Inside the nose of a hardened stainless spindle we need a renewable driver for a sliding square.

The spindle's bore is 16 mm to a depth of 26 from its front face, then 14 mm to a floor 150 from that face, so that the square can slide right through the driver. A slot 15 wide and 5 deep is cut straight across the front face. The spindle is 20 mm outside, and nothing may stand beyond its face or its outside. The square is stainless, 9.8 across flats and 13.4 over corners, with a pyramid on its end. It is pushed in by hand at any angle and must find its own way. At work it slides to and fro under torque, with at least 20 of its length engaged.

Torque is 10.2 N·m, both ways, and 28 in a jam. It runs in water at up to 1400 rpm. 300 are needed a year.

Stainless sliding on stainless under load tends to gall, so the socket is phosphor bronze. It is turned, its square broached to 10 mm through a 10.3 pilot hole, and its seat ground to 16.04 for a press fit in the 16 mm bore.

I don't leave 28 N·m to the press fit. A head 5 long has two flats 14.9 apart that stand in the spindle's slot. They bear at about 4.7 from the centre, which gives some 3000 N on 19 mm² each, about 160 MPa.

The socket is 25 long, so the 20 of engagement always lies inside it. The mouth of the square stays sharp-edged, and the pyramid turns itself into line on those edges. The head is 19.8 across, just inside the spindle.

At the square's corners the bronze is only 0.95 thick. It relies on the spindle round it, so it must be pressed fully home.

The model, in CadQuery:

```python
"""Drive socket. The spindle's front face, with which the head is flush, lies at z = 3; the seat runs from the head toward +z."""

import cadquery as cq

SPINDLE_S = 3
SQUARE = 10
SQUARE_PILOT = 10.3
DRIVER_D = 16.04
DRIVER_L = 25
DRIVER_HEAD_D = 19.8
DRIVER_HEAD_L = 5
DRIVER_AF = 14.9


def make_drive_socket():
    """Pressed into the spindle, and driven by its two flats in the spindle's slot. The tip's pyramid turns itself into line on the square edges of its mouth."""
    socket = (
        cq.Workplane("XY", origin=(0, 0, SPINDLE_S))
        .circle(DRIVER_HEAD_D / 2)
        .extrude(DRIVER_HEAD_L)
        .faces("<Z")
        .edges()
        .chamfer(0.8)
        .faces(">Z")
        .workplane()
        .circle(DRIVER_D / 2)
        .extrude(DRIVER_L - DRIVER_HEAD_L)
        .faces(">Z")
        .edges()
        .chamfer(0.5)
        .faces(">Z")
        .workplane()
        .hole(SQUARE_PILOT)
        .faces(">Z")
        .workplane()
        .rect(SQUARE, SQUARE)
        .cutThruAll()
    )
    flats = (
        cq.Workplane("XY", origin=(0, 0, SPINDLE_S))
        .rarray(DRIVER_AF + DRIVER_HEAD_D, 1, 2, 1)
        .rect(DRIVER_HEAD_D, DRIVER_HEAD_D)
        .extrude(DRIVER_HEAD_L)
    )
    return socket.cut(flats)


result = make_drive_socket()
```
